Each of 30,000 servo motors a year must carry its type, ratings and serial number where a fitter can read them for the motor's life. The label goes on a painted aluminium barrel of 64.5 mm radius, on a plain strip 54 mm wide between cooling fins and 47 mm long; it must also hide a dowel hole, 4.6 mm across at its mouth, on the strip's centreline, 14 mm from the front edge. The surface reaches about 80 °C and meets oil mist.

A metal plate would need rivets through a sealed wall, or forming to the curve. Self-adhesive PET film 0.2 thick bends to the barrel by itself and stands the 80 °C, so I cut it on a steel-rule die.

It is 25 wide round the barrel and 36 long. That width covers only 22° of arc, so the text can be read from one position, and it leaves more than 14 mm to the fins on each side for fingers to press the film down. The length leaves 11 mm of the strip to share between the two ends, and the film still reaches well past the dowel hole. The corners are rounded to 1.5, because a sharp corner is where film starts to peel.

The model, in CadQuery:

```python
"""Nameplate. Film on the barrel; it touches the barrel along the y axis."""

import math
import cadquery as cq

BARREL_R = 64.5
LABEL_W = 25
LABEL_L = 36
LABEL_T = 0.2
LABEL_CORNER = 1.5

film = (
    cq.Workplane("XZ", origin=(0, LABEL_L, -BARREL_R))
    .circle(BARREL_R + LABEL_T)
    .circle(BARREL_R)
    .extrude(2 * LABEL_L)
)

result = (
    cq.Workplane("XY")
    .box(2 * BARREL_R * math.sin(LABEL_W / 2 / BARREL_R), LABEL_L, 10)
    .edges("|Z")
    .fillet(LABEL_CORNER)
    .intersect(film)
)
```
